- Link between shoulder and elbow of a bench robot; 150 a year.
- Datum: x along the shoulder axis, from the arm's middle; y along the arm; z toward its front.
- It swings between shoulder cheeks at x = ±83, each with a pad 88 mm across that stands 1 mm proud.
- Shoulder, right: bearing 90 mm outside, x = −1 to 9; reducer hub at x = −4, bore 20, eight M4 on a 30 mm circle. A fixed 89 mm sleeve reaches in from the right.
- Shoulder, left: bearing 65 mm outside, x = −81.5 to −74.5; the harness enters through it.
- Elbow axis: parallel, at y = 243, z = 49.4. The forearm's hub there is 98 mm wide.
- Elbow, right: reducer ring 60 mm across, seated at x = 57, twelve M3 on a 54 mm circle. They pass into the bearing's carrier, which lies against the cheek at x = 55 and is centred by a 48 mm ring. Left: hollow stub, 44 mm, flange seated at x = −62, four M3 on a 52 mm circle; the harness leaves through it.
- Elbow motor: 46 mm across, axis at y = 186, z = 3, sliding ±0.75 mm with its 5 mm plate, which three M3 hold in the right cheek at x = 68.
- Elbow covers: seated at x = ±73, three M3 into the right cheek and five into the left.
- Peak torque: 98 N·m at the shoulder, 39 N·m at the elbow.
- Harness plugs inside must stay within reach.

This link needs stiffness, a hollow for the harness and bores in line at both ends. At 150 a year a sand casting in A356 gives the closed shape without a costly die. The seats are then milled and bored.

The body is a wedge. It runs from a drum of 54 mm radius to a narrower, shallower end, since the bending load falls toward the elbow. The general wall is 4 mm. 

Inside the drum a web 12 mm thick takes the reducer's screws, and a spigot on it centres the hub. The drum ends at x = ±81.5, which leaves 1.5 mm to the right cheek and 0.5 mm to the pad on the left one.

At the elbow two cheeks stand 124 mm apart, with rings that reach in to 110 mm beside the forearm's hub. They run back past the elbow motor, whose hole is 47.5 mm so that it can slide. A 60 × 84 mm opening in the back gives access to the plugs, and lets the core be held and cleaned out.

CAD program (build123d, mm):

```python
"""Upper arm."""

import functools
import math
from types import SimpleNamespace as Sizes
from build123d import *

X = Vector(1, 0, 0)
Z = Vector(0, 0, 1)
PITCH = {2: 0.4, 2.5: 0.45, 3: 0.5, 4: 0.7, 5: 0.8, 6: 1}  # ISO metric coarse
CLEAR = {2: 2.4, 2.5: 2.9, 3: 3.4, 4: 4.5, 5: 5.5, 6: 6.6}  # ISO 273 medium
FIRM = 0.02
SNUG = 0.02
SHIM = 0.15  # diamond friction shims let the flexsplines' screws carry twice the peak torque


def polar(r, angle, centre=(0, 0)):
    return centre[0] + r * math.cos(math.radians(angle)), centre[1] + r * math.sin(math.radians(angle))


def circle_of(d, count, start=0, centre=(0, 0)):
    return [polar(d / 2, start + 360 * k / count, centre) for k in range(count)]


def corners(a, b, centre=(0, 0)):
    return [(centre[0] + i * a, centre[1] + j * b) for i, j in ((1, 1), (-1, 1), (-1, -1), (1, -1))]


def at_x(x, spots):
    return [Vector(x, y, z) for y, z in spots]


def at_z(z, spots):
    return [Vector(x, y, z) for x, y in spots]


def drilled(d, points, out, depth, through=True, kind="drill", bore=None, sink=0):
    """A row of like holes. points: their mouths; out: the way out of them; bore: (diameter, depth) of a counterbore; sink: a countersink's diameter."""
    return Sizes(d=d, points=points, out=Vector(out), depth=depth, through=through, kind=kind, bore=bore, sink=sink)


def passing(m, points, out, depth, **more):
    return drilled(CLEAR[m], points, out, depth, **more)


def tapped(m, points, out, depth, through=False):
    return drilled(m, points, out, depth, through, "tap")


def reamed(d, points, out, depth, through=False):
    return drilled(d, points, out, depth, through, "ream")


def origin_mark(point, out):
    """A dimple that lines up with one on the neighbouring part: the pair finds the motor's turn, and the encoder the rest."""
    return drilled(1.5, [Vector(point)], out, 1, False)


def side_mark(x, r, angle, centre=(0, 0)):
    return origin_mark((x, *polar(r, angle, centre)), (0, *polar(1, angle)))


def pilot_drill(row):
    """Diameter and full depth of the drill that opens a row of holes."""
    if row.kind == "tap":
        return round(row.d - PITCH[row.d], 2), row.depth + 2 * PITCH[row.d]
    return (round(row.d - 0.2, 1), row.depth + 0.8) if row.kind == "ream" else (row.d, row.depth)


UPPER_LENGTH = 248
UPPER_SLOPE, DOG_LEG, FORE_SLOPE = 33, 11.5, 38  # wedge above level; elbow ahead of the wedge's middle; forearm above level
CUP_25 = Sizes(od=85, w=10, pcd=75, n=12, m=4, drop=21.8, pd=63.5, boss=40, boss_t=5.3, bore=20, bpcd=30, bn=8, hub=25, hub_l=5.2, shaft=11, dish=0)
CUP_17 = Sizes(od=60, w=6.5, pcd=54, n=12, m=3, drop=21.4, pd=43.2, boss=27.2, boss_t=3.6, bore=11, bpcd=19, bn=6, hub=18.8, hub_l=4.6, shaft=8, dish=0)
BRAKE_46 = Sizes(od=46, length=25, pcd=40, disc=4, plate=2.5, bore=6, hub=10.5, hub_l=8)
ELBOW_BELT = Sizes(driven=18, driver=18, teeth=67, centres=73.5, width=6)
TENSION = 0.75  # slide of a motor each way, to tighten its belt
SMALL = Sizes(name="Small", od=46, stack_z=12, front="686", front_z=1.5, rear="686", rear_z=33, brake_z=46, brake=BRAKE_46, lock_z=36, brake_screw=30)
LARGE_FLANGE_Z = 58
LARGE_NOSE = -2
CHEEK_OUT = 88


def moved(place, points):
    return [(place * Pos(p)).position for p in points]


def turned(place, way):
    return (place * Pos(way)).position - place.position


SHOULDER_MOTOR_X = CHEEK_OUT - LARGE_FLANGE_Z
SHOULDER_SEAT = SHOULDER_MOTOR_X + LARGE_NOSE - CUP_25.w
SHOULDER_BOSS, SHOULDER_BEARING_X, SHOULDER_SPIGOT = SHOULDER_SEAT - CUP_25.drop, -1, -1.2
SHOULDER_WEB = SHOULDER_BOSS - SHIM
DRUM_END = 81.5
DRUM_R, DRUM_BOSS_R, WEDGE_ANGLE, WEDGE_L, WEDGE_END_R = 54, 47.5, 5, 215, 18
WEDGE_HALF, WEDGE_TAPER, WEDGE_EDGE, ARM_WALL = 75.5, 0.12, 6, 4
ELBOW_AXIS = polar(UPPER_LENGTH, DOG_LEG)
EAR_ANGLE, EAR_R, EAR_UP, EAR_LOW_R, EAR_BOSS_R, EAR_RING_R = 39, 33.5, 14, 27, 26, 32.5  # the elbow cheeks
EAR_RING = 55
EAR_IN = 62
EAR_OUT = 73
EAR_CHANNEL = 65.5
EAR = Pos(*ELBOW_AXIS) * Rot(0, 0, EAR_ANGLE)  # in a side view: along the cheek and across it, from the elbow axis
EAR_RIM_SCREWS = [(35, 0), (-32, -18), (-25, 22)]
EAR_LOW_SCREWS = [(-81, -13), (-74, 18)]
ELBOW_MOTOR_X, ELBOW_PLATE_SCREWS = 68, [(-43, 18), (-43, -18), (-41, 0)]
ELBOW_STUB_SCREWS, ELBOW_STUB_D = circle_of(52, 4, 30)[:2] + [polar(26, -30), polar(26, -120)], 44
ARM_HATCH = Rot(WEDGE_ANGLE, 0, 0) * Pos(0, 100, -DRUM_R) * Rot(0, 180, 0)  # on the back
HATCH_W, HATCH_L, HATCH_RIM = 80, 104, 10
HATCH_SCREWS = corners(35.5, 42) + [(35.5, 0), (-35.5, 0)]
ARM_POSTS = [Vector(-20, 68, 37), Vector(-14, 130, 32)]  # bosses of the harness posts
EAR_CLIP = (-44, 2)


def on_ear(spots):
    return [tuple((EAR * Pos(*s)).position)[:2] for s in spots]


ELBOW_MOTOR = on_ear([(-ELBOW_BELT.centres, 0)])[0]
ELBOW_SEAT = EAR_RING + 2
ELBOW_SCREWS = circle_of(CUP_17.pcd, CUP_17.n)
ELBOW_PILOT_D = 48
LEAD_NOTCH, LEAD_NOTCH_D = on_ear([(24 - ELBOW_BELT.centres, 0)])[0], 7  # the elbow motor's leads pass its bore here
UPPER_ARM_HOLES = [tapped(4, at_x(SHOULDER_WEB, circle_of(CUP_25.bpcd, CUP_25.bn)), X, 8), passing(3, at_x(ELBOW_SEAT, on_ear(ELBOW_SCREWS)), X, 2),
                   tapped(3, at_x(EAR_OUT, on_ear(EAR_RIM_SCREWS)), X, 5), tapped(3, at_x(ELBOW_MOTOR_X, on_ear(ELBOW_PLATE_SCREWS)), X, ELBOW_MOTOR_X - EAR_IN, True),
                   tapped(3, at_x(-EAR_OUT, on_ear(EAR_RIM_SCREWS + EAR_LOW_SCREWS)), -X, 6), tapped(3, at_x(-EAR_IN, on_ear(ELBOW_STUB_SCREWS)), -X, EAR_IN - EAR_RING, True),
                   reamed(3, at_x(-EAR_CHANNEL, on_ear([EAR_CLIP])), -X, EAR_CHANNEL - EAR_IN, True),
                   tapped(3, moved(ARM_HATCH, at_z(0, HATCH_SCREWS)), turned(ARM_HATCH, Z), ARM_WALL, True), tapped(4, ARM_POSTS, -Z, 7.6),
                   side_mark(3 - DRUM_END, DRUM_BOSS_R, 0), side_mark(-EAR_RING - 3, EAR_RING_R, -FORE_SLOPE - UPPER_SLOPE, ELBOW_AXIS)]
EAR_CHANNEL_W = 24
SIDE, TOP, CUT, KEEP = Plane.YZ, Plane.XY, Mode.SUBTRACT, Mode.INTERSECT


def lathe_points(profile):
    """(radius, z) round a profile of (diameter, z) or (diameter, z, chamfer) corners."""
    spots, points = [Vector(p[0] / 2, p[1]) for p in profile], []
    for k, corner in enumerate(profile):
        near = (spots[k - 1], spots[(k + 1) % len(spots)])
        points += [spots[k] + (n - spots[k]).normalized() * corner[2] for n in near] if len(corner) > 2 else [spots[k]]
    return [(p.X, p.Y) for p in points]


def spun(profile):
    return Solid.revolve(Face(Wire.make_polygon([(r, 0, z) for r, z in lathe_points(profile)])), 360, Axis.Z)


def turn(profile, plane=TOP, at=(0, 0), mode=Mode.ADD):
    frame = Plane(plane.from_local_coords(at), plane.x_dir, plane.z_dir)
    with BuildSketch(Plane(frame.origin, frame.x_dir, -frame.y_dir)) as half:
        Polygon(*lathe_points(profile), align=None)
    revolve(half.sketch.faces(), Axis(frame.origin, frame.z_dir), mode=mode)


def slab(outline, plane, low, high, mode=Mode.ADD, edge=0, edge_low=0):
    """Extrudes an outline from low to high along the plane's normal; edge and edge_low round its two ends."""
    solid = extrude(plane.offset(low) * outline, amount=abs(high - low), dir=plane.z_dir * math.copysign(1, high - low), mode=Mode.PRIVATE)
    for radius, level in ((edge, high), (edge_low, low)):
        if radius:
            solid = solid.solid().fillet(radius, [e for e in solid.edges() if abs((e @ 0.5 - plane.origin).dot(plane.z_dir) - level) < 1e-4])
    if mode != Mode.PRIVATE:
        add(solid, mode=mode)
    return solid


def disc(d, at=(0, 0)):
    return Pos(*at) * Face(Wire.make_circle(d / 2))


def rod(d, plane, low, high, at=(0, 0), mode=Mode.ADD):
    slab(disc(d, at), plane, low, high, mode)


def outline_of(points, radius=0):
    face = Face(Wire.make_polygon(points))
    face = face if face.normal_at().Z > 0 else Face(Wire.make_polygon(points[::-1]))
    return face.fillet_2d(radius, face.vertices()) if radius else face


def oblong(length, width, radius=0, at=(0, 0)):
    return outline_of(corners(length / 2, width / 2, at), radius)


def drop(r1, r2, a, b):
    """Two circles and the tangents between them."""
    a, b = Vector(*a), Vector(*b)
    along, lean = (b - a).normalized(), (r1 - r2) / (b - a).length
    across = Vector(-along.Y, along.X) * math.sqrt(1 - lean ** 2)
    p, q = along * lean + across, along * lean - across
    return Face(Wire([Edge.make_line(b + p * r2, a + p * r1), Edge.make_three_point_arc(a + p * r1, a - along * r1, a + q * r1),
                      Edge.make_line(a + q * r1, b + q * r2), Edge.make_three_point_arc(b + q * r2, b + along * r2, b + p * r2)]))


def drill(rows):
    """Threads are plain at the major diameter; a blind hole ends in its drill's point."""
    for row in rows:
        core, deep = pilot_drill(row)
        mouth = [(row.bore[0], 1), (row.bore[0], -row.bore[1]), (row.d, -row.bore[1])] if row.bore else [(row.sink + 2, 1), (row.d, (row.d - row.sink) / 2)] if row.sink else [(row.d, 1)]
        if row.through or row.kind == "flat":
            end = [(row.d, -row.depth - row.through), (0, -row.depth - row.through)]
        else:
            end = [(row.d, -row.depth), (core, -row.depth)] * (core < row.d) + [(core, -deep), (0, -deep - core / 2 * math.tan(math.radians(20)))]
        tool = spun([(0, 1), *mouth, *end])
        add([Plane(p, z_dir=row.out).location * tool for p in row.points], mode=CUT)


def wedge_outline(inset=0.0):
    far = WEDGE_L + 50
    with BuildSketch() as side:
        add(drop(DRUM_R - inset, DRUM_R - inset - far * math.sin(math.radians(WEDGE_ANGLE)), (0, 0), (far, 0)))
        Rectangle(2 * (WEDGE_L - inset), 4 * DRUM_R, mode=KEEP)
        fillet(side.vertices().group_by(Axis.X)[-1], WEDGE_END_R - inset)
    return side.sketch


@functools.cache
def wedge(inset=0.0):
    """The upper arm's body, or the room inside it."""
    with BuildPart() as body:
        slab(wedge_outline(inset), SIDE, -2 * WEDGE_HALF, 2 * WEDGE_HALF)
        plan = [(WEDGE_HALF - inset - WEDGE_TAPER * y, y) for y in (-DRUM_R - 5, WEDGE_L + 5)]
        slab(outline_of(plan + [(-x, y) for x, y in plan[::-1]]), TOP, -2 * DRUM_R, 2 * DRUM_R, KEEP)
        flanks = body.faces().sort_by(Axis.X)
        fillet(flanks[0].edges() + flanks[-1].edges(), max(WEDGE_EDGE - inset, 3))
    return body.part


@functools.cache
def upper_arm_room():
    """Hollow, with the web that the reducer drives, the boss of the left bearing and those of two harness posts."""
    with BuildPart() as room:
        add(wedge(ARM_WALL))
        turn([(0, -16), (40, -16), (52, -10), (2 * DRUM_R, -10), (2 * DRUM_R, 10), (0, 10)], SIDE, mode=CUT)
        rod(76, SIDE, -DRUM_END, -67, mode=CUT)
        for x, y, z in ARM_POSTS:
            rod(10, TOP, z, DRUM_R, (x, y), CUT)
    return room.part


def ear_outline(inset=0.0):
    return drop(EAR_R - inset, EAR_LOW_R - inset, (EAR_UP, 0), (-ELBOW_BELT.centres, 0))


def elbow_plate_outline(grow=0.0):
    with BuildSketch() as plate:
        add(drop(23.5 + grow, 23.5 + grow, (-ELBOW_BELT.centres, 0), (0, 0)))
        add(oblong(100, 100, at=(-87 + grow, 0)), mode=KEEP)
        fillet(plate.vertices().group_by(Axis.X)[-1], 3.5 + grow)
    return plate.sketch


def ear_window():
    return drop(9, 9, (-78, 0), (-61, 0))


def ear_channel():
    return drop(EAR_CHANNEL_W / 2, EAR_CHANNEL_W / 2, (-61, 0), (0, 0))


def hatch_opening():
    return oblong(HATCH_W - 2 * HATCH_RIM, HATCH_L - 2 * HATCH_RIM, 12)


DRUM_BORE = [(0, DRUM_END), (90.6, DRUM_END), (90.6, 10), (90 - FIRM, 9.7), (90 - FIRM, SHOULDER_BEARING_X), (84, SHOULDER_BEARING_X), (84, -5), (CUP_25.boss, -5), (CUP_25.boss, SHOULDER_WEB),
             (CUP_25.bore - SNUG, SHOULDER_WEB), (CUP_25.bore - SNUG, SHOULDER_SPIGOT), (0, SHOULDER_SPIGOT)]
MOTOR_HOLE = SMALL.od + 2 * TENSION

with BuildPart() as arm:
    add(wedge())
    rod(2 * DRUM_BOSS_R, SIDE, -DRUM_END, DRUM_END)
    rod(2 * EAR_BOSS_R, SIDE, -EAR_IN, EAR_IN, ELBOW_MOTOR)
    rod(LEAD_NOTCH_D + 5, SIDE, 0, EAR_IN, LEAD_NOTCH)
    for s in (1, -1):
        slab(EAR * ear_outline(), SIDE, s * EAR_IN, s * EAR_OUT)
        rod(2 * EAR_RING_R, SIDE, s * EAR_RING, s * EAR_IN, ELBOW_AXIS)
    add(upper_arm_room(), mode=CUT)
    slab(hatch_opening(), Plane(ARM_HATCH), -ARM_WALL, 1, CUT)
    turn(DRUM_BORE, SIDE, mode=CUT)
    rod(65 - FIRM, SIDE, -DRUM_END, 7 - DRUM_END, mode=CUT)
    rod(60, SIDE, -DRUM_END, -66, mode=CUT)
    rod(CUP_17.od, SIDE, ELBOW_SEAT, EAR_OUT, ELBOW_AXIS, CUT)
    rod(ELBOW_PILOT_D, SIDE, EAR_RING, EAR_OUT, ELBOW_AXIS, CUT)
    rod(MOTOR_HOLE, SIDE, 43, EAR_OUT, ELBOW_MOTOR, CUT)
    rod(LEAD_NOTCH_D, SIDE, 43, EAR_OUT, LEAD_NOTCH, CUT)
    slab(EAR * elbow_plate_outline(1), SIDE, ELBOW_MOTOR_X, EAR_OUT, CUT)
    rod(CUP_17.od, SIDE, -EAR_OUT, -EAR_IN, ELBOW_AXIS, CUT)
    rod(ELBOW_STUB_D, SIDE, -EAR_OUT, -EAR_RING, ELBOW_AXIS, CUT)
    slab(EAR * ear_channel(), SIDE, -EAR_OUT, -EAR_CHANNEL, CUT)
    slab(EAR * ear_window(), SIDE, -EAR_OUT, -45, CUT)
    drill(UPPER_ARM_HOLES)

result = arm.part
```
